A feeder stands on a machine's table, and this jaw holds it down by gripping under the table's rear edge. It must release by hand: half a turn slackens it 0.5 mm, then it slides back clear of the table, with nothing loose.

Sizes run from the clamp screw's axis and the table top.

- Foot, above: flat underside level with the table top, 40 mm wide, ending 43 mm behind the axis.
- Table: edge 8 mm in front, 8 mm thick.
- Clamp screw: M6, fixed in the foot. A 14 mm washer on it pushes the jaw up, 15 mm below the table top.
- Shoulder screw: fixed 25 mm behind. Its shoulder is 6 mm across and 10 mm long, its head 10 mm across.

A hand leaning on the feeder loads the grip, centred 9 mm in from the edge, with 50 × 177/9, or about 1,000 N. We need 500 a year.

This is a strap clamp: the heel bears on the foot, the toe under the table, and the screw pulls between them. Only two 4 mm long pads touch, so the jaw cannot rock on its middle.

- The toe reaches 11 mm under the table. Sliding back 12 mm leaves it 1 mm clear.
- One 6.3 mm slot runs on both the clamp screw and the shoulder screw, which keeps the jaw square and captive.
- The heel is 8 mm thick over the shoulder screw's head, with 1 mm of drop. The deep front part starts 7.5 mm behind the axis, so it still misses that head by 0.5 mm when slid back.
- The weakest section is 13.7 × 6.5 mm, 3 mm in front of the axis. With the load 14 mm further on, it sees 1,000 × 14/(13.7 × 6.5²/6) = 145 MPa. C45 yields above 300 MPa.

It is milled from bar and zinc plated.

The part in OpenSCAD (millimetres):

```openscad
// Jaw. A sliding strap clamp: the heel stands on the foot, the toe reaches under the table's lip.

$fn = 96;

TABLE_LIP = 8;
JAW_TRAVEL = 12;
JAW_DROP = 1;
JAW_W = 20;
JAW_H = 15;
JAW_SLOT = 6.3;
HEEL_X = -31;
TOE_X = 19;
PAD_L = 4;
PAD_H = 0.5;
// a shoulder screw keeps the jaw square
RISER_X = 3;
RECESS_X = -7.5;
SHOULDER_X = -25;
SHOULDER_L = 10;

heel = HEEL_X + PAD_L;
toe = TOE_X - PAD_L;
low = -TABLE_LIP - PAD_H;
recess = JAW_DROP - SHOULDER_L;
eps = 0.01;

module profile() {
    polygon([
        [HEEL_X, 0], [HEEL_X, recess], [RECESS_X, recess], [RECESS_X, -JAW_H],
        [TOE_X, -JAW_H], [TOE_X, -TABLE_LIP], [toe, -TABLE_LIP], [toe, low],
        [RISER_X, low], [RISER_X, -JAW_DROP], [heel, -JAW_DROP], [heel, 0]
    ]);
}

module slot() {
    hull()
        for (x = [SHOULDER_X, JAW_TRAVEL])
            translate([x, 0])
                circle(d = JAW_SLOT);
}

module jaw() {
    difference() {
        rotate([90, 0, 0])
            linear_extrude(JAW_W, center = true)
                profile();
        translate([0, 0, -JAW_H - eps])
            linear_extrude(JAW_H + 2 * eps)
                slot();
    }
}

jaw();
```
